The last wheel of a toy's clockwork rocks a weighted pallet to and fro, and so holds the speed. Heights are along its shaft from the motor's mid-plane.

- It is driven by a nylon wheel with 45 teeth, module 0.4, 25 degrees, 11 mm away, from 4.6 to 5.8, and turns 4.5 times as fast, up to 800 rpm.
- The pallet is steel, from 1.8 to 3.0, and rocks on a staff 7.6 away. It has two round horns of 0.7 radius. In mid-swing their centres are 5.4 from the star's axis and 77 degrees apart.
- Stops limit the pallet to 9.5 degrees each way; each horn must pass the points within that.
- The shaft is 1.5 wire, with a knurl of 1.62 over its crests from 0.5 to 3.5. The wheel comes on from the high end.
- The motor's plate is at 9; leave 0.2 of float.
- It must start from rest. Yearly: 20,000.

Seven points are 51.4 degrees apart, and one and a half of these spaces make the 77 degrees between the horns. So one horn meets a point while the other faces a gap.

The points reach 5.24 mm after rounding to 0.25. In mid-swing a horn reaches in to 4.7, so the pallet must rock about 6.5 degrees to let a point by, 3 degrees before its stops. At a stop the inner horn comes to 3.9 mm from the axis, and the root at 3.7 stays clear. The sloping flanks push the horns aside from rest; the start is to be tested.

Ten pinion teeth give the ratio. Hub, star and pinion are one acetal moulding, a good partner for nylon. The star is 1.6 mm thick, 0.2 more than the pallet on either side. The pinion runs on to 8.8, where its end bears on the plate. The 1.55 bore slides over the wire and grips on the knurl.

CAD program (build123d, mm):

```python
"""Star wheel. Hub, star and pinion are one moulding; hub and star take the shaft's knurl, and the pinion's end bears on the plate."""

from math import acos, cos, degrees, pi, radians, sin, tan
from build123d import *

MODULE = 0.4
PRESSURE_ANGLE = 25
PINION_TOOTH = (0.8, 1.25)
BACKLASH = 0.05  # off each wheel's tooth
PINION_TEETH = 10
CRANK_ANGLE = 65
PIVOT_D = 1.5  # the star's wire and the pallet's pivots
BORE_PLAY = 0.05  # the wheels slide along their wires up to the knurls
LEAD_IN = 0.3
FRAME_HALF = 9  # inside the motor's plates
END_FLOAT = 0.2
TRAIN_HALF = FRAME_HALF - END_FLOAT
STAR_Z = (0.2, 1.6, 3.2)  # where hub, star and pinion begin
HUB_D = 4  # at its root
HUB_DRAFT = 0.5
HUB_ROOT_R = 0.4
PINION_ANGLES = (CRANK_ANGLE + 180 / PINION_TEETH, 90 + 180 / PINION_TEETH)
STAR_TEETH = 7
STAR_R = (3.7, 5.4)  # root and point, before rounding: the flanks push the horns 38 degrees or more off the staff
STAR_TIP_R = 0.25
PALLET_SPAN = 1.5 * 360 / STAR_TEETH
STAR_ANGLE = 90 + PALLET_SPAN / 2
SIDES = (1, -1)


def radial(radius, angle):
    return Vector(radius * cos(radians(angle)), radius * sin(radians(angle)))


def shaft_profile(steps, start=None, end=None):
    """(r, z) round a shaft. steps: diameter, from, to; start, end: tip and length of a cone there."""
    points = [(diameter / 2, z) for diameter, *ends in steps for z in ends]
    (r0, z0), (r1, z1) = points[0], points[-1]
    low = [(start[0] / 2, z0), (r0, z0 + start[1])] if start else points[:1]
    high = [(r1, z1 - end[1]), (end[0] / 2, z1)] if end else points[-1:]
    return list(dict.fromkeys([(0, z0), *low, *points[1:-1], *high, (0, z1)]))


def shaft(steps, start=None, end=None):
    with BuildPart() as part:
        with BuildSketch(Plane.XZ):
            Polygon(*shaft_profile(steps, start, end), align=None)
        revolve(axis=Axis.Z)
    return part.part


def level(edges, z):
    """The edges that lie flat at height z."""
    return [e for e in edges if abs(e.bounding_box().min.Z - z) < 1e-3 and abs(e.bounding_box().max.Z - z) < 1e-3]


def gear_outline(teeth, addendum, dedendum):
    """Involute teeth, the first on +x."""
    pitch, alpha = MODULE * teeth / 2, radians(PRESSURE_ANGLE)
    base, root, tip = pitch * cos(alpha), pitch - MODULE * dedendum, pitch + MODULE * addendum
    half = (MODULE * pi / 2 - BACKLASH) / (2 * pitch) + tan(alpha) - alpha
    start = max(base, root)
    flank = [(r, degrees(half - tan(acos(base / r)) + acos(base / r))) for r in (start, (start + tip) / 2, tip)]
    with BuildSketch() as outline:
        with BuildLine():
            for k in range(teeth):
                a, foot = 360 * k / teeth, flank[0][1]
                for s in SIDES:
                    ThreePointArc(*[radial(r, a + s * w) for r, w in flank])
                    if start > root:
                        Line(radial(root, a + s * foot), radial(start, a + s * foot))
                RadiusArc(radial(tip, a - flank[2][1]), radial(tip, a + flank[2][1]), -tip)
                RadiusArc(radial(root, a + foot), radial(root, a + 360 / teeth - foot), -root)
        make_face()
    return outline.sketch


def pinion_outline(angle):
    return gear_outline(PINION_TEETH, *PINION_TOOTH).rotate(Axis.Z, angle)


def hub(root, end):
    with BuildPart() as boss:
        with BuildSketch(Plane.XY.offset(root)):
            Circle(HUB_D / 2)
        with BuildSketch(Plane.XY.offset(end)):
            Circle(HUB_D / 2 - abs(end - root) * tan(radians(HUB_DRAFT)))
        loft()
    return boss.part


def star_bore():
    bore = PIVOT_D + BORE_PLAY
    return shaft([(bore, STAR_Z[0], TRAIN_HALF)], (bore + 2 * LEAD_IN, LEAD_IN))


hub_z, star_z, pinion_z = STAR_Z
with BuildPart() as star:
    with BuildSketch(Plane.XY.offset(star_z)) as outline:
        Polygon(*[radial(STAR_R[k % 2], STAR_ANGLE + 180 * k / STAR_TEETH) for k in range(2 * STAR_TEETH)], align=None)
        fillet(outline.vertices(), STAR_TIP_R)
    extrude(amount=pinion_z - star_z)
    with BuildSketch(Plane.XY.offset(pinion_z)):
        add(pinion_outline(PINION_ANGLES[1]))
    extrude(amount=TRAIN_HALF - pinion_z)
    add(hub(star_z, hub_z))
    fillet(min(level(star.edges(), star_z), key=lambda e: e.distance_to((0, 0, star_z))), HUB_ROOT_R)
    add(star_bore(), mode=Mode.SUBTRACT)

result = star.part
```
